- One of three feet that carry a 14 kg surge arrester on a steel support; 6,000 a year.
- Datum: the arrester's axis and the support's surface.
- Support: one M12 or 1/2 inch bolt per foot, on circles from 230 to 260 mm, with a 37 mm washer on top.
- Arrester: a round steel cup with two beads, crests at radius 91, at heights 55.5 and 80.5. The foot is joined to these.
- A pan with a flat underside lies 5 above the support, out to radius 70; its wall reaches radius 83.
- On one of the three, an earth bracket 40 wide lies under the same bolt.
- Line pull lifts one foot with about 1 kN. A fault sends 10 kA through it.
- Outdoors, for decades.

The bolt sits well outside the cup, so the foot is a short cantilever. A channel 61 wide and 85 high makes it stiff in 5 mm S235. Its floor is flat for 41 mm between the bends, room for the washer and the bracket.

At the cup the cheeks flare 60° outward into wings that touch both bead crests. The wing ends 1.7 mm past the line of contact, so the weld is easily reached. Toward the toe the cheeks taper from 85 to 12 high, which opens the bolt to a spanner.

The slot is 14 wide and takes circles from 222 to 270. A tongue runs in under the pan to radius 62.

A brake could not close so deep and narrow a channel with its second bend. At 6,000 a year a progressive die can be justified. Bends have an inside radius of one thickness, and the foot is galvanised after welding.

The part in FreeCAD (millimetres):

```python
"""Foot. The arrester's axis is its origin; the toe points along +x."""

import FreeCAD as App
import Part
from FreeCAD import Vector
from math import cos, radians, sin, tan

BOLT_HOLE = 14
CUP_R = 86
BEAD_RISE = 5
PLATE_T, BEND_R, CUT_R = 5, 5, 3
FOOT_W, FOOT_H, TOE_H = 61, 85, 12
CHEEK_BACK, CHEEK_TOP, CHEEK_TOE, FOOT_TIP = 100, 113, 147, 152.5
WING_ANGLE, WING_L, WING_Z = 60, 19, 36
WING_X = (CUP_R + BEAD_RISE + BEND_R + PLATE_T - (FOOT_W / 2 + BEND_R) * cos(radians(WING_ANGLE))) / sin(radians(WING_ANGLE))
TONGUE_W, TONGUE_X = 36, 62
END_W, END_ROUND, END_BEVEL = 18, 30, 5
SLOT_FROM = 111
SLOT_TO = 135


def rounded(corners):
    """A face in XY with a closed outline through corners (x, y, radius)."""
    points = [Vector(x, y, 0) for x, y, r in corners]
    bends = []
    for i, (x, y, r) in enumerate(corners):
        corner = points[i]
        back = (points[i - 1] - corner).normalize()
        ahead = (points[(i + 1) % len(points)] - corner).normalize()
        if r:
            half = back.getAngle(ahead) / 2
            middle = (back + ahead).normalize() * (r / sin(half) - r)
            reach = r / tan(half)
            bends.append((corner + back * reach, corner + middle, corner + ahead * reach))
        else:
            bends.append((corner,))
    edges = []
    for i, bend in enumerate(bends):
        if len(bend) == 3:
            edges.append(Part.Arc(*bend).toShape())
        edges.append(Part.LineSegment(bend[-1], bends[(i + 1) % len(bends)][0]).toShape())
    return Part.Face(Part.Wire(edges))


def both_sides(corners):
    return corners + [(x, -y, r) for x, y, r in reversed(corners)]


def mounting_slot():
    r = BOLT_HOLE / 2
    return Part.Face(Part.Wire([
        Part.LineSegment(Vector(SLOT_FROM, -r, 0), Vector(SLOT_TO, -r, 0)).toShape(),
        Part.Arc(Vector(SLOT_TO, -r, 0), Vector(SLOT_TO + r, 0, 0), Vector(SLOT_TO, r, 0)).toShape(),
        Part.LineSegment(Vector(SLOT_TO, r, 0), Vector(SLOT_FROM, r, 0)).toShape(),
        Part.Arc(Vector(SLOT_FROM, r, 0), Vector(SLOT_FROM - r, 0, 0), Vector(SLOT_FROM, -r, 0)).toShape(),
    ]))


outer, inner, knee = FOOT_W / 2, FOOT_W / 2 - PLATE_T, BEND_R + PLATE_T
flat, tongue = outer - knee, TONGUE_W / 2

# Cheek, with its bend
section = rounded([(flat - 1, 0, 0), (outer, 0, knee), (outer, FOOT_H, 0), (inner, FOOT_H, 0), (inner, PLATE_T, BEND_R), (flat - 1, PLATE_T, 0)])
section.Placement = App.Placement(Vector(WING_X, 0, 0), App.Rotation(Vector(1, 1, 1), 120))
side = rounded([(CHEEK_BACK, 0, 0), (CHEEK_TOE, 0, 0), (CHEEK_TOE, TOE_H, CUT_R), (CHEEK_TOP, FOOT_H, 0), (WING_X, FOOT_H, 0),
                (WING_X, WING_Z, 0), (CHEEK_BACK, WING_Z, CUT_R)])
side.Placement = App.Placement(Vector(0, 0, 0), App.Rotation(Vector(1, 0, 0), 90))
cheek = section.extrude(Vector(CHEEK_TOE - WING_X, 0, 0)).common(side.extrude(Vector(0, outer, 0)))

# Wing, tangent to the cup's beads
wing_end = Part.Face(Part.makePolygon([
    Vector(WING_X, inner, WING_Z), Vector(WING_X, outer, WING_Z),
    Vector(WING_X, outer, FOOT_H), Vector(WING_X, inner, FOOT_H), Vector(WING_X, inner, WING_Z),
]))
pivot, down = Vector(WING_X, outer + BEND_R, 0), Vector(0, 0, -1)
wing_bend = wing_end.revolve(pivot, down, WING_ANGLE)
way = Vector(-cos(radians(WING_ANGLE)), sin(radians(WING_ANGLE)), 0)
wing = wing_end.rotated(pivot, down, WING_ANGLE).extrude(way * WING_L)
half_foot = cheek.multiFuse([wing_bend, wing])

# Floor, with its round toe and the tongue that lies under the pan
floor = rounded(both_sides([(FOOT_TIP, END_W / 2, END_ROUND), (CHEEK_TOE, flat, 0), (CHEEK_BACK, flat, 0), (CHEEK_BACK, tongue, 2),
                            (TONGUE_X + END_BEVEL, tongue, 0), (TONGUE_X, END_W / 2, END_ROUND)]))
floor = floor.extrude(Vector(0, 0, PLATE_T)).cut(mounting_slot().extrude(Vector(0, 0, PLATE_T)))

result = floor.multiFuse([half_foot, half_foot.mirror(Vector(0, 0, 0), Vector(0, 1, 0))]).removeSplitter()
Part.show(result)
```
